- One of two prongs on a toy figure's hand; it carries a thin metal tip.
- Rear: pushed by hand into a cross-shaped hole 8 mm deep, 4.76 mm over the ribs with 1.76 mm ribs. It must stay in without glue.
- Front: takes a round metal shank, 2.3 mm in diameter and 5 mm long, which is glued in and needs a stop. The shank's end is chamfered to 1.7 mm over its last 0.5 mm.
- The second prong runs parallel, 16 mm away.
- It should look like a piece of machinery. It carries only its own weight and knocks from children.
- 10,000 a year.

Ten thousand small pieces with a press fit suit a mould, and ABS takes both the press fit and the glue. The mould parts along the axis, with one core from the front.

The rear is a cross axle of 4.8 mm, 0.04 mm over its hole, with chamfered ends. It is 7.3 mm long in the 8 mm hole. The 0.7 mm left over takes the stub of the gate, which can then sit on the hidden end.

The sleeve is 6.4 mm in diameter and 15.8 mm long, and three V grooves divide it into four rings. The bore starts at 2.4 mm, which leaves 0.05 mm all round for glue. At 5 mm it steps in to stop the shank, then runs on to 14 mm, so that the sleeve is not a thick lump that would sink. The step is 1.9 mm wide, so the shank's chamfer enters it a little and the shank comes to rest 0.17 mm below the sleeve's mouth, which does no harm.

CAD program (CadQuery, mm):

```python
"""Prong sleeve. A ringed sleeve along +X with an axle end behind it."""

import cadquery as cq

GRID = 8
HOLE_D = 4.8
RIB_W, RIB_R = 1.8, 0.3
END_PLAY = 0.2
LEAD_IN = 0.5
SLEEVE_D, SLEEVE_L, SLEEVE_RINGS, SLEEVE_GROOVE = 6.4, 15.8, 4, 0.35
SLEEVE_BORE_D, SLEEVE_BORE_L = 2.4, 14
SLEEVE_AXLE_L = GRID - 0.7  # stops short of the hole's floor, to leave room for the gate's stub
SHANK_L = 5


def is_corner(edge):
    center = edge.Center()
    return min(abs(center.y), abs(center.z)) > RIB_R


def make_axle(start, end):
    """A cross axle along X with chamfered ends."""
    plane = cq.Workplane("YZ", origin=(start, 0, 0))
    length = end - start
    blank = (
        plane.circle(HOLE_D / 2 + END_PLAY)
        .extrude(length)
        .edges("%CIRCLE")
        .chamfer(LEAD_IN + END_PLAY)
    )
    return (
        plane.rect(GRID, RIB_W)
        .extrude(length)
        .union(plane.rect(RIB_W, GRID).extrude(length))
        .intersect(plane.circle(HOLE_D / 2).extrude(length))
        .edges("|X")
        .filter(is_corner)
        .fillet(RIB_R)
        .intersect(blank)
    )


r, step = SLEEVE_D / 2, SLEEVE_L / SLEEVE_RINGS
grooves = [(k * step + way * SLEEVE_GROOVE, r - SLEEVE_GROOVE * (way == 0)) for k in range(1, SLEEVE_RINGS) for way in (-1, 0, 1)]
seat, floor = SLEEVE_BORE_D / 2, SLEEVE_L - SLEEVE_BORE_L
bore = [(SLEEVE_L, seat), (SLEEVE_L - SHANK_L, seat), (SLEEVE_L - SHANK_L, seat - 0.25), (floor, seat - 0.4), (floor, 0)]
sleeve = (
    cq.Workplane("XY")
    .polyline([(0, 0), (0, r), *grooves, (SLEEVE_L - SLEEVE_GROOVE, r), (SLEEVE_L, r - SLEEVE_GROOVE), *bore])
    .close()
    .revolve(360, (0, 0, 0), (1, 0, 0))
    .union(make_axle(-SLEEVE_AXLE_L, 1))
)

result = sleeve
```
